Two brackets tie a tall cabinet to the floor so that it can't be pulled over forwards. Heights are from the floor, distances from the cabinet's flat back.

- Each fits on two M6 studs, 50 mm apart and 124 mm up, which stand 14.8 mm out of the back.
- A single M10 floor anchor holds each bracket down; its place is yours to choose.
- Worst uplift is 160 N, taken by one bracket alone.
- Levelling may raise the cabinet by 12 mm after the bracket is on the floor.
- For moving, the bracket stays on the cabinet but must lift to clear a 10 mm threshold.
- It may reach at most 60 mm behind the cabinet.
- Cleanroom floor, mopped with water. 300 a year.

An L-shaped bracket does this with one bend. It is 304, which stands the mopping, laser-cut and folded from 3 mm sheet: 80 mm wide, 150 mm tall, with a foot reaching 50 mm back.

Levelling and moving both need height adjustment, so the studs run in upright slots. These allow 14 mm either way from the middle and are 7 mm wide for M6. Friction under the nuts carries the uplift. If they slip, the slot ends still catch the cabinet.

The anchor hole is 12 mm, set 28 mm from the cabinet's back so that a socket clears the upright leg. Uplift there bends the leg by 160 × 26.5 = 4,240 N·mm. Across the slots 66 mm of width remains, with a section modulus of 99 mm³, so the stress is 43 MPa. In 1.5 mm sheet it would be about 175 MPa, too near yield for a safety part.

The model, in CadQuery:

```python
"""Anchor bracket; z = 0 is at the studs, 124 mm above the floor, and x runs backwards from the cabinet's back."""

import cadquery as cq

CLEAR = {3: 3.2, 4: 4.5, 6: 6.6, 10: 12, 14: 14.3, 22: 22.3, 40: 40.5}  # clearance holes by thread
LOOSE = {3: 3.6, 4: 5, 5: 6, 6: 7}  # the same, with more play
FOOT_LIFT = 14
ANCHOR_Z = 124
ANCHOR_T = 3
ANCHOR_PITCH = 50

radius = 4  # inside of the bend
bend = radius + ANCHOR_T

part = (
    cq.Workplane("XZ")
    .moveTo(50, -ANCHOR_Z)
    .lineTo(bend, -ANCHOR_Z)
    .tangentArcPoint((0, -ANCHOR_Z + bend), relative=False)
    .lineTo(0, 26)
    .lineTo(ANCHOR_T, 26)
    .lineTo(ANCHOR_T, -ANCHOR_Z + bend)
    .tangentArcPoint((bend, -ANCHOR_Z + ANCHOR_T), relative=False)
    .lineTo(50, -ANCHOR_Z + ANCHOR_T)
    .close()
    .extrude(80 / 2, both=True)
)

part = part.faces("<Z").workplane(origin=(28, 0, 0)).hole(CLEAR[10])

slots = (
    cq.Workplane("YZ")
    .pushPoints([(-ANCHOR_PITCH / 2, 0), (ANCHOR_PITCH / 2, 0)])
    .slot2D(2 * FOOT_LIFT + LOOSE[6], LOOSE[6], 90)
    .extrude(ANCHOR_T)
)

result = part.cut(slots)
```
